A robot's mains lead enters from overhead through this mast, on which two collars swivel to follow measuring wires. Heights are from the top face of the 3 mm plate that carries it.

- Plate: hole 10.2 mm. An M10 × 1 nut, 5 mm thick, clamps from below, and an insulating bush with the same thread covers the last 4.5 mm of the foot.
- Collar bearings: 10 × 19 × 5 mm, inner rings at 15.8 to 20.8 and 26.8 to 31.8 mm, with a spacer between and a 0.5 mm shim above.
- Above them, an M10 × 1 nut from 32.3 to 37.3 mm, then a cable gland with the same thread from 37.8 mm, which needs 4.5 mm of it.
- Below the bearings, a fixed read head leaves a gap of 13.6 mm round the mast, and a cover a hole of 14 mm.
- Lead: 6.2 mm across. It may pull sideways with 100 N at 48 mm.
- Indoor air with wood dust; 500 a year.

Bearings, nuts and gland all share 10 mm, so the mast is a turned tube with one shoulder, 55.3 mm long. Stainless 303 turns freely and needs no plating on the bearing seats.

The shoulder is 13 mm across and 15.8 mm tall. It seats on the plate, carries the lower bearing's inner ring, and still passes the read head with 0.3 mm all round. The upper nut clamps rings, spacer and shim against it, so the collars turn free of the clamping force.

The bore is 6.6 mm, which lets the 6.2 mm lead through and leaves the most wall under the threads. Both mouths are chamfered for the lead.

The weakest section is the thread just under the shoulder, about 8.8 mm over its root. A pull of 100 N at 48 mm bends it with 4.8 N m, or about 107 MPa, roughly half this steel's yield.

The model, in build123d:

```python
"""Mast, upright along z. The top face of the plate that carries it lies at BRIDGE_Z, 241 mm above the origin."""

import math
from build123d import *

PANEL_T = 2
TOP_Z = 251
MAST_D = 10
MAST_BORE = 6.6
MAST_SHOULDER_D = 13
COLLAR_H = 10
COLLAR_PITCH = 11
COLLAR_Z = TOP_Z + 0.8
MAST_BEARING = (10, 19, 5)  # 6800
TONGUE_POST_L = 8
BRIDGE_Z = TOP_Z - PANEL_T - TONGUE_POST_L
MAST_NUT_Z = COLLAR_Z + COLLAR_PITCH + COLLAR_H + 0.5
MAST_TOP, MAST_FOOT = MAST_NUT_Z + 10, BRIDGE_Z - 13


def outline(corners, inset=0.0, z=0.0):
    """A face through corners (x, y, radius), counterclockwise, with every side moved in by inset."""
    points, arcs = [Vector(c[0], c[1], z) for c in corners], []
    for k, corner in enumerate(corners):
        before, after = (points[k] - points[k - 1]).normalized(), (points[(k + 1) % len(points)] - points[k]).normalized()
        turn = math.atan2(before.cross(after).Z, before.dot(after))
        inward = Vector(0, 0, 1).cross(before + after).normalized()
        tip = points[k] + inward * (inset / math.cos(turn / 2))
        r = max(corner[2] - math.copysign(1, turn) * inset, 1) if len(corner) > 2 and corner[2] else 0
        run = r * math.tan(abs(turn) / 2)
        arcs.append((tip - before * run, tip + inward * math.copysign(r / math.cos(turn / 2) - r, turn), tip + after * run, r))
    edges = []
    for k, (start, middle, end, r) in enumerate(arcs):
        edges.append(Edge.make_line(arcs[k - 1][2], start))
        if r:
            edges.append(Edge.make_three_point_arc(start, middle, end))
    return Face(Wire(edges))


def mast_profile():
    """(radius, z) up the mast: M10 x 1 through the plate, the shoulder, the bearings' seat, and M10 x 1 for the nut and gland."""
    r, shoulder, seat = MAST_D / 2, MAST_SHOULDER_D / 2, COLLAR_Z + COLLAR_H - MAST_BEARING[2]
    return [(r - 0.6, MAST_FOOT), (r, MAST_FOOT + 0.6), (r, BRIDGE_Z), (shoulder, BRIDGE_Z), (shoulder, seat), (r, seat), (r, MAST_TOP - 0.6), (r - 0.6, MAST_TOP)]


with BuildPart() as mast:
    revolve(Plane.XZ * outline([(0, MAST_FOOT), *mast_profile(), (0, MAST_TOP)]), Axis.Z)
    with Locations((0, 0, MAST_TOP), Pos(0, 0, MAST_FOOT) * Rot(180, 0, 0)):
        CounterSinkHole(MAST_BORE / 2, MAST_BORE / 2 + 0.4, counter_sink_angle=90)

result = mast.part
```
